A 9 g servo turns the rangefinder on top of a classroom robot car, and this part carries it on two M3 posts that stand 30.8 mm apart across the car. Taking the midpoint between the posts as zero, the servo's body, 22.4 mm across the car by 12.2 mm, is centred 28 mm to the rear, shaft up, with its ears resting on top and their M2 holes 28 mm apart; its lead leaves low on one side and ends in a plug. The moving head weighs 16 g, the servo can stall at 0.13 N m, the car is used indoors by pupils who should see its workings, and 10,000 are needed a year.

A flat plate does the job, so I laser-cut it from 2.5 mm clear acrylic, with no mould and nothing hidden.

The servo's opening is 22.8 mm wide and runs out through the rear edge. The servo slides in from behind with its ears above the sheet, and its lead and plug simply stay underneath; a closed window would mean threading them through.

The plate is 39 mm wide and reaches from 5 mm ahead of the posts to 37.5 mm behind. That leaves an arm 8.1 mm wide on each side of the servo, or 5.9 mm beside the ear screw's 2.2 mm hole. The inner corners are rounded to 0.8 mm, because acrylic cracks from sharp ones.

Loads are small. A stalled servo puts 130/30.8 = 4.2 N on each post. The plate does overhang its posts, so it is no place to lean a hand.

The part in CadQuery (millimetres):

```python
"""Servo platform. The servo slides in from behind, so that its lead and plug stay under the sheet.
The origin is the middle of the car, level with the sheet's underside; +Y is to the rear, and the midpoint between the posts is at y = -116."""

import cadquery as cq

SHEET = 2.5
M3_HOLE, M2_HOLE = 3.2, 2.2
NOSE_SLOT_Y = 116
PLATFORM_POSTS = [(15.4, -NOSE_SLOT_Y), (-15.4, -NOSE_SLOT_Y)]
PLATFORM_W, PLATFORM_FRONT, PLATFORM_REAR = 39, -121, -78.5
SERVO_Y = -88
SERVO_L = 22.4
SERVO_W = 12.2
EAR_X = 14

gap, front = SERVO_L + 0.4, SERVO_Y - SERVO_W / 2 - 0.2  # 9 g micro servo
slot = cq.Workplane("XY", origin=(0, front, 0)).box(
    gap, 2 * SERVO_W, SHEET, centered=(True, False, False)
)  # open to the rear
platform = (
    cq.Workplane("XY", origin=(0, PLATFORM_FRONT, 0))
    .box(PLATFORM_W, PLATFORM_REAR - PLATFORM_FRONT, SHEET, centered=(True, False, False))
    .edges("|Z")
    .fillet(3)
    .cut(slot)
)
corners = cq.selectors.BoxSelector(
    (-gap / 2 - 0.1, PLATFORM_REAR - 0.1, 0), (gap / 2 + 0.1, PLATFORM_REAR + 0.1, SHEET)
)
platform = platform.edges("|Z").edges(corners).fillet(1.5)
platform = (
    platform.faces(">Z")
    .workplane(origin=(0, 0, 0))
    .pushPoints(PLATFORM_POSTS + [(0, -NOSE_SLOT_Y)])
    .hole(M3_HOLE)
    .faces(">Z")
    .workplane(origin=(0, 0, 0))
    .pushPoints([(-EAR_X, SERVO_Y), (EAR_X, SERVO_Y)])
    .hole(M2_HOLE)
)

result = platform
```
